We need the piece that holds the elbow's gearmotor on a robot's upper arm and lets it slide to follow the belt's tension. Take the gearbox axis as datum, with y along the arm.

- Gearbox: Ø42 body, Ø25 pilot 2 mm high, four M4 threads 6 mm deep on a Ø35 circle, on the x and y axes.
- Arm: a flat face 60 mm wide, with four M4 threads at x ±25.5, y ±13. The gearbox must slide at least 3 mm each way along y.
- The gearbox's shaft passes through the arm to a pulley on the far side, so its face may stand no more than 6 mm off the arm.
- Torque: 10.5 N m rated, 17 N m peak. About 90 N of belt pull reaches the gearbox at the peak.

Dry indoor use. 150 a year.

The gearbox has to be screwed on from the side that then lies against the arm, so those four M4 heads must sink flush. That sets the thickness. A countersunk M4 head takes 2.2 mm, and a 5 mm plate leaves 2.8 mm under it and stays inside the 6 mm limit.

The plate is 60 x 52 mm, as wide as the arm, milled from 6061-T6 and anodised. The bore for the pilot is Ø25 and goes right through, so the shaft passes too.

One long slot on each side takes both arm screws. Its end centres are 36 mm apart and the screws 26 mm, which gives 5 mm of travel each way where 3 is asked. The slots leave 2.25 mm of edge outside them.

At 17 N m each arm screw holds 17 / (4 x 0.0286) = 149 N by friction. The belt's pull adds at most 90 / 4 = 23 N to that, and 172 N is still little for an M4.

The model, in CadQuery:

```python
"""Motor 3 plate."""

import cadquery as cq

CLEARANCE = {2.5: 2.9, 3: 3.4, 4: 4.5, 5: 5.5, 6: 6.6}
SUNK_HEAD = 2.24  # ISO 10642 head, in diameters
LEAD_IN = 0.5

MOTOR_3_PILOT = (25, 2)
MOTOR_3_SCREWS = (4, 35, 6)  # thread, circle, depth
ARM_HALF = 30
PLATE_3_T, PLATE_3_HALF, PLATE_3_SLOT = 5, 26, 18
PLATE_3_SCREWS = [(x, 0) for x in (-25.5, 25.5)]

plate = (
    cq.Workplane("XY")
    .box(2 * ARM_HALF, 2 * PLATE_3_HALF, PLATE_3_T, centered=(True, True, False))
    .edges("|Z")
    .fillet(2)
)

plate = (
    plate.faces(">Z")
    .workplane(origin=(0, 0, 0))
    .pushPoints(PLATE_3_SCREWS)
    .slot2D(2 * PLATE_3_SLOT + CLEARANCE[4], CLEARANCE[4], 90)
    .cutThruAll()
)

# A bored or reamed seat with its lead-in.
plate = (
    plate.faces(">Z")
    .workplane(origin=(0, 0, 0))
    .cskHole(MOTOR_3_PILOT[0], MOTOR_3_PILOT[0] + 2 * LEAD_IN, 90)
)

plate = (
    plate.faces("<Z")
    .workplane(origin=(0, 0, 0))
    .polarArray(MOTOR_3_SCREWS[1] / 2, 0, 360, 4)
    .cskHole(CLEARANCE[4], SUNK_HEAD * 4, 90)
)

result = plate
```
